Two 4 mm leads leave a robot's joint through a 29 mm wide notch in the rear edge of a metal saddle, and must be held there so that their moving loops don't pull on the plugs. Measure from the axis of the module in the saddle. The leads run straight back, 28.5 mm from that axis and 6.9 mm to each side of the middle. The saddle's edge is flat, ends 31.5 mm from the axis, and has M2.5 threads 28 mm out and 18 mm to each side. Another drive's face lies 33 mm out at the nearest. A fork with its cover turns about the same axis, 2.5 mm behind the saddle's edge; at the leads it reaches 26 mm from the axis at most. The leads already have plugs at both ends when they are fastened, with ties 2.5 mm wide. Hips and shoulders have the same interface: 600 pieces a year, for indoor use.

The notch leaves nothing to tie to, so I bridge it with a plate 44 mm long and 2 mm thick, held by two countersunk M2.5 screws. The plate ends flush with the saddle at 31.5 mm, which keeps it at least 1.5 mm off the next drive. At 2 mm, and with its screws' heads sunk, it stays 0.5 mm clear of the turning fork, so it can't be made thicker or take cap screws.

The leads can't be threaded through holes with their plugs on. Each gets a slot 4.6 mm wide, open at the plate's edge, and goes in sideways.

Between the slots stands a post 9.8 mm wide and 4 mm thick, which reaches 10 mm from the saddle. Each lead lies against one side of it. A tunnel of 1.2 × 3.1 mm passes behind a 1.4 mm deck on each side, so a tie can go round lead and deck.

Tunnels, slots and post face different ways. Printing in PA12 powder makes them in one piece without tooling, and the nylon is tough enough for ties to be cut and replaced.

The model, in build123d:

```python
"""Lead holder. Bridges a saddle's notch; both leads lie in its slots and are tied to its post."""

from build123d import *

CLEAR = {2: 2.4, 2.5: 2.9, 3: 3.4, 4: 4.5}
SINK = 2.24
SOCKET = (13.6, 5.2, 8.5)
SOCKET_GAP = 0.2
PAIR = (SOCKET[0] + SOCKET_GAP) / 2
DOWN = (Align.CENTER, Align.CENTER, Align.MAX)
Y = Vector(0, 1, 0)
Z = Vector(0, 0, 1)
CUT = Mode.SUBTRACT
CHAIN_LEAD = 4
HOLDER_LEAD = 28.5
HOLDER, HOLDER_SCREW, HOLDER_TIE = 2, 18, 6.5  # its plate, its screws from the middle, its ties from the saddle
TIE_WIDTH = 2.5
TIE_DECK = 1.4
TIE_TUNNEL = 1.2
BRIDGE_LENGTH = 7


def frame(origin, z, x=None):
    """A place with its z axis, and its x axis if that matters."""
    return Location(Plane(origin=origin, x_dir=x, z_dir=z))


def on_top(points, z):
    return [Pos(x, y, z) for x, y in points]


def block(x0, x1, y0, y1, z0, z1, mode=Mode.ADD):
    with Locations(((x0 + x1) / 2, (y0 + y1) / 2, (z0 + z1) / 2)):
        Box(abs(x1 - x0), abs(y1 - y0), abs(z1 - z0), mode=mode)


def drilled(places, d, depth):
    with Locations(*places):
        Cylinder(d / 2, depth, align=DOWN, mode=CUT)


def countersunk(places, d, depth):
    drilled(places, CLEAR[d], depth)
    with Locations(*places):
        Cone(CLEAR[d] / 2, SINK * d / 2, (SINK * d - CLEAR[d]) / 2, align=DOWN, mode=CUT)


def prism(outline, plane, start, end, mode=Mode.ADD):
    """An outline in a plane, extruded from start to end along the plane's normal."""
    extrude(plane.offset(start) * outline, end - start, dir=plane.z_dir, mode=mode)


def oblong(w, h, r, x=0, y=0):
    with BuildSketch() as outline:
        with Locations((x, y)):
            RectangleRounded(w, h, r)
    return outline.sketch


def tie_place(at, along, out):
    """Its origin is on a lead, z runs along that lead, and x points away from the wall."""
    along = Vector(along).normalized()
    return frame(at, along, Vector(out) - along * along.dot(Vector(out)))


def tie_bridges(places, d, foot=1):
    """A lead lies on each, and a cable tie passes under it."""
    with Locations(*places):
        block(-d / 2 - TIE_DECK - TIE_TUNNEL - foot, -d / 2, -d / 2, d / 2, -BRIDGE_LENGTH / 2, BRIDGE_LENGTH / 2)
        block(-d / 2 - TIE_DECK - TIE_TUNNEL, -d / 2 - TIE_DECK, -d, d, -TIE_WIDTH / 2 - 0.3, TIE_WIDTH / 2 + 0.3, CUT)


def tie_height(d):
    return d / 2 + TIE_DECK + TIE_TUNNEL


def holder_holes():
    return [(HOLDER_LEAD - 0.5, s * HOLDER_SCREW) for s in (-1, 1)]


def holder_ties():
    return [tie_place((HOLDER_LEAD, s * PAIR, HOLDER_TIE), Z, Y * s) for s in (-1, 1)]


core = PAIR - tie_height(CHAIN_LEAD)
with BuildPart() as part:
    prism(oblong(11.4, 2 * HOLDER_SCREW + 8, 2, HOLDER_LEAD - 2.7), Plane.XY, 0, HOLDER)
    for s in (-1, 1):
        prism(oblong(12, CHAIN_LEAD + 0.6, 2.2, HOLDER_LEAD + 3, s * PAIR), Plane.XY, 0, HOLDER, CUT)
    block(HOLDER_LEAD - 2, HOLDER_LEAD + 2, -PAIR + CHAIN_LEAD / 2 + 0.3, PAIR - CHAIN_LEAD / 2 - 0.3, HOLDER, HOLDER_TIE - BRIDGE_LENGTH / 2)
    tie_bridges(holder_ties(), CHAIN_LEAD, core)
    countersunk(on_top(holder_holes(), HOLDER), 2.5, HOLDER)

result = part.part
```
